- Holds 37 L of seed, at most 40 kg, in the middle of a six-rotor aircraft. 20,000 a year.
- Datum: ground z = 0, aircraft centre, y forward.
- Two beams: x = ±173 to ±203, tops at z = 575, with 4 mm pads on them. Rubber buffers on their inner sides reach in to x = ±153, at y = ±40 and z = 530, and centre the hopper. Stops at y = −125.5 and 160.5.
- Battery: behind y = −130, up to z = 660.
- Spreader housing: in front of y = 75.5, z = 378 to 467. Pumps: in front of y = 153, up to z = 530.
- Hold-down plates, 50 wide, reach in to x = ±189.5 with their undersides at z = 603.2.
- Spreader, about 3 kg: 129.6 mm sleeve on the centre line, open at both ends, from z = 375 to 399; three M6 screws at z = 391, from left, right and rear. Its stirrer, 104 mm across, turns inside the neck, with fingers up to z = 416.
- Lid: roughly 256 × 186 inside, z = 837 to 862; snaps under a catch at each end.
- Sun, fertiliser, rinsing.

A closed, light 37 L vessel with a narrow outlet calls for blow moulding. HDPE resists fertiliser, but needs a UV stabiliser against the sun. A 2.5 mm wall is enough. Seed, spreader and hopper, about 45 kg or 440 N, stand on two flat strips of about 14 × 260 mm, where the shoulders meet the pads: only 0.06 MPa. The waist hangs some 12 mm inward of each strip's middle and bends the shoulders: 220 N × 12 mm / (260 × 2.5² / 6 mm³) is about 10 MPa, and HDPE yields at about 25 MPa.

Above the beams the body spreads to 400 × 285 mm. Below, a waist 300 wide drops between them. Its front stays at y = 74 to clear the spreader's housing, then flares forward above it. The flare slopes at 42 to 47°, so seed runs down it. Inside, a nearly flat strip some 25 mm wide remains over each pad and holds a little seed.

The mould parts at y = 0, and the sides draft away from there. Corners of R 38 keep the stretched wall from thinning too far. Ledges in the sides take the hold-down plates, two upright grooves stiffen the back, and pinched lugs catch the lid.

The neck is 128 mm across, with 6.2 mm holes for the screws. The floor round it slopes only 18° to save height. Some seed will stay there and has to be brushed out. Take the battery out first, because the stirrer turns in the neck and can catch a hand.

CAD program (CadQuery, mm):

```python
"""Hopper."""

import math
import cadquery as cq

Z = cq.Vector(0, 0, 1)
DRAFT = 1
CORE_DRAFT = 2
HOPPER_W, HOPPER_Y, HOPPER_Z, HOPPER_R, HOPPER_WALL = 400, (-125, 160), (579, 833), 38, 2.5
WAIST_W, WAIST_Y, FUNNEL_Z, FUNNEL_SLOPE, NECK_D, NECK_Z = 300, (-112, 74), 402, 18, 128, 377.5
FLARE = [(516, WAIST_W / 2, *WAIST_Y), (558, WAIST_W / 2, WAIST_Y[0], 120), (584, 174, -121, 144)]  # height, half width, back, front: the waist opens to the shoulders at over 40 degrees
NECK_SCREW_Z = 391
NECK_SCREWS = (0, 180, 270)
LEDGE_X = 188
LEDGE_Z = 603
MOUTH, LID_Z, LID_WALL, GROOVE_X, GROOVE_Z = (250, 180), (837, 862), 2.2, 41, (605, 748)
LID_CATCH = 6
LID_BITE = 1.3


def tan(angle):
    return math.tan(math.radians(angle))


def polar(radius, angle):
    return radius * math.cos(math.radians(angle)), radius * math.sin(math.radians(angle))


def outline(points, plane="XY", offset=0):
    """A closed wire through corners (x, y) or (x, y, radius), anticlockwise."""
    corners = []
    for before, point, after in zip(points[-1:] + points[:-1], points, points[1:] + points[:1]):
        at = cq.Vector(*point[:2])
        if len(point) < 3 or not point[2]:
            corners.append([at])
            continue
        a, b = (cq.Vector(*before[:2]) - at).normalized(), (cq.Vector(*after[:2]) - at).normalized()
        half = a.getAngle(b) / 2
        reach = point[2] / math.tan(half)
        corners.append([at + a * reach, at + (a + b).normalized() * (point[2] * (1 / math.sin(half) - 1)), at + b * reach])
    start = corners[0][0]
    path = cq.Workplane(plane).workplane(offset=offset).moveTo(start.x, start.y)
    for i, corner in enumerate(corners):
        if i:
            path = path.lineTo(corner[0].x, corner[0].y)
        if len(corner) > 1:
            path = path.threePointArc(corner[1], corner[2])
    return path.close()


def oblong(w, h, r=0, at=(0, 0)):
    return [(at[0] + a * w / 2, at[1] + b * h / 2, r) for a, b in ((-1, -1), (1, -1), (1, 1), (-1, 1))]


def lofted(stages, plane="XY"):
    """A solid with straight flanks through stages (height, corners)."""
    return cq.Workplane(obj=cq.Solid.makeLoft([outline(points, plane, z).val() for z, points in stages], True))


def slab(w, h, r, z0, z1, draft=0, at=(0, 0), plane="XY"):
    """A block of w x h at z0, which narrows by its draft toward z1."""
    less = abs(z1 - z0) * tan(draft)
    return lofted([(z0, oblong(w, h, r, at)), (z1, oblong(w - 2 * less, h - 2 * less, r and max(r - less, 0.3), at))], plane)


def grown(points, by):
    """The same corners, moved outward."""
    moved = []
    for before, point, after in zip(points[-1:] + points[:-1], points, points[1:] + points[:1]):
        at = cq.Vector(*point[:2])
        a, b = (at - cq.Vector(*before[:2])).normalized(), (cq.Vector(*after[:2]) - at).normalized()
        to = at + (a + b).cross(Z) * (by / (1 + a.dot(b)))
        moved.append((to.x, to.y, max(point[2] + math.copysign(1, a.cross(b).z) * by, 0.2) if point[2:] and point[2] else 0))
    return moved


def parted(points, width, draft=DRAFT, plane="XY"):
    """An outline that narrows to both sides of its parting plane."""
    side = grown(points, -width / 2 * tan(draft))
    return lofted([(-width / 2, side), (0, points), (width / 2, side)], plane)


def around(shape):
    """The shape and its twin across the z axis."""
    return shape.add(shape.rotate((0, 0, 0), (0, 0, 1), 180))


def mouth(by=0):
    """The hopper's mouth in plan; its sides are drafted from the blow mould's parting at y = 0."""
    x, y = MOUTH[0] / 2, MOUTH[1] / 2
    lean = y * tan(DRAFT)
    return grown([(lean - x, -y, 24), (x - lean, -y, 24), (x, 0), (x - lean, y, 24), (lean - x, y, 24), (-x, 0)], by)


def waist(x, back, front):
    return [(-x - back * tan(DRAFT), back, 30), (x + back * tan(DRAFT), back, 30), (x, 0), (x - front * tan(DRAFT), front, 30), (front * tan(DRAFT) - x, front, 30), (-x, 0)]


def hopper_body(inset, past=0):
    """The hopper's outside, or with an inset the room in it. Mouth and neck run on by past."""
    low, high = HOPPER_Z[0] + inset, HOPPER_Z[1] - inset
    halves = []
    for y in HOPPER_Y:
        half = slab(HOPPER_W - 2 * inset, high - low, 0, 0, math.copysign(inset, y) - y, DRAFT, at=(0, (low + high) / 2), plane="XZ")
        half = half.edges().filter(lambda e: abs(e.Center().y) > 1 and e.Center().z > low + 10).fillet(HOPPER_R - inset)
        halves.append(half.edges().filter(lambda e: abs(e.Center().y) > 1 and e.Center().z < low + 10).fillet(12 - inset))

    r = NECK_D / 2 - inset
    throat = FUNNEL_Z + inset * tan(45 - FUNNEL_SLOPE / 2)
    funnel = (
        outline([(0, NECK_Z - past), (r, NECK_Z - past), (r, throat, 1.5 + inset), (r + 200, throat + 200 * tan(FUNNEL_SLOPE)), (r + 200, 700), (0, 700)], "XZ")
        .revolve(360, (0, 0, 0), (0, 1, 0))
        .rotate((0, 0, 0), (0, 0, 1), 90)
    )
    grooves = [slab(30 + 0.8 * inset + 2, GROOVE_Z[1] - GROOVE_Z[0] + 0.8 * inset + 2, 10 + 0.4 * inset, 1 - HOPPER_Y[0] - inset, -HOPPER_Y[0] - inset - 5, 45, at=(s * GROOVE_X, sum(GROOVE_Z) / 2), plane="XZ") for s in (-1, 1)]
    blend = [(7 - u, 5 - v) for u, v in (polar(7 + inset, angle) for angle in (0, 25, 50))]  # where the mouth runs into the shoulders
    blend += [(blend[-1][0] + 6, blend[-1][1] - 5), (blend[-1][0] + 6, -20)]
    lower = lofted([(z + 0.45 * inset, grown(waist(*plan), -inset)) for z, *plan in [(NECK_Z - past - 3, *FLARE[0][1:]), *FLARE, (HOPPER_Z[0] + 20, *FLARE[-1][1:])]])
    ledge = parted(grown([(LEDGE_X, LEDGE_Z, 1), (LEDGE_X + 8, LEDGE_Z), (LEDGE_X + 20, LEDGE_Z - 12), (LEDGE_X + 20, LEDGE_Z + 29), (LEDGE_X, LEDGE_Z + 5, 1)], inset), 2 * HOPPER_Y[1], -DRAFT, "XZ")
    upper = lofted([(LID_Z[1] - LID_WALL - 0.1 + past, mouth(-inset)), *((HOPPER_Z[1] + off, mouth(by)) for by, off in blend)])

    parts = cq.Workplane().add(halves[1]).add(lower.intersect(funnel)).add(upper)
    if not inset:
        x, z = MOUTH[0] / 2, LID_Z[0] + 2.7
        lug = parted([(x - 2, z), (x + LID_CATCH + LID_BITE, z), (x + LID_CATCH + LID_BITE, z + 1), (x + LID_CATCH - 1, z + 5), (x - 2, z + 5)], 6, CORE_DRAFT, "XZ")  # pinched solid between the mould's halves
        parts = parts.add(around(lug))
    return halves[0].union(parts).cut(around(ledge).add(grooves[0]).add(grooves[1]))


hopper = hopper_body(0).cut(hopper_body(HOPPER_WALL, 1))

neck_hole = cq.Workplane("YZ", origin=(NECK_D / 2 - 5, 0, NECK_SCREW_Z)).circle(6.2 / 2).extrude(6)
for a in NECK_SCREWS:
    hopper = hopper.cut(neck_hole.rotate((0, 0, 0), (0, 0, 1), a))

result = hopper
```
